Design the stop that keeps a press fixture from sliding sideways off the bed. The fixture's base plate lies across two bars, and one stop hangs outside each bar. Heights are from the base's underside.

- End face of the base: 195 mm long and 40 mm high, with three M6 threads at the middle and 70 mm either side, 10 mm up.
- Screws: M6 x 20 under the head, with a washer 12 mm across and 1.6 mm thick. At least 12 mm must enter the base; the thread is 16 mm deep.
- Bed bar: outer top corner rounded to 5 mm. The stop must reach at least 10 mm down.
- Nothing may stand above the base's top.
- Loads: a push by hand, and the fixture, at most 7.6 kg, standing on two stops on a bench. No pressing force.
- Oil and damp; 4,000 pieces a year.

With no pressing force to carry, a plain strip is enough. It is 6061-T6 flat bar, 35 x 5 mm, sawn to the base's 195 mm, drilled in a jig, tumbled and anodised. Nothing is milled, which suits 4,000 a year.

The strip hangs 12 mm below the base. The bar's corner radius uses up 5 mm of that and the strip's own rounded edge 0.5 mm, so 6.5 mm meets the bar's flat side. The other 23 mm stands beside the end face and stays 17 mm below the base's top.

The screw length limits the thickness to between 2.4 and 6.4 mm. At 5 mm the screw enters 20 - 5 - 1.6 = 13.4 mm and does not reach the end of its thread.

The three holes are 6.6 mm, the normal clearance for M6, and sit 22 mm above the lower edge. The long edges are rounded to 0.5 mm for the hands that lift the fixture.

The model, in OpenSCAD:

```openscad
// Side lip. Z = 0 is its lower edge, 12 mm below the base's underside.

$fn = 96;

BASE_W = 195;
SCREW_STEP = 70;  // alike at both ends
SCREW_Z = 10;
LIP_H = 35;
LIP_T = 5;
LIP_R = 0.5;
LIP_DROP = 12;  // below the base, outside the bars of the press bed
LIP_HOLE = 6.6;  // ISO 273 clearance for M6
SCREW_YS = [-SCREW_STEP, 0, SCREW_STEP];
LIP_HOLE_Z = LIP_DROP + SCREW_Z;

eps = 0.01;

module lip() {
    difference() {
        rotate([90, 0, 0])
            linear_extrude(height = BASE_W, center = true)
                offset(r = LIP_R)
                    offset(delta = -LIP_R)
                        square([LIP_T, LIP_H]);

        for (y = SCREW_YS)
            translate([-eps, y, LIP_HOLE_Z])
                rotate([0, 90, 0])
                    cylinder(d = LIP_HOLE, h = LIP_T + 2 * eps);
    }
}

lip();
```
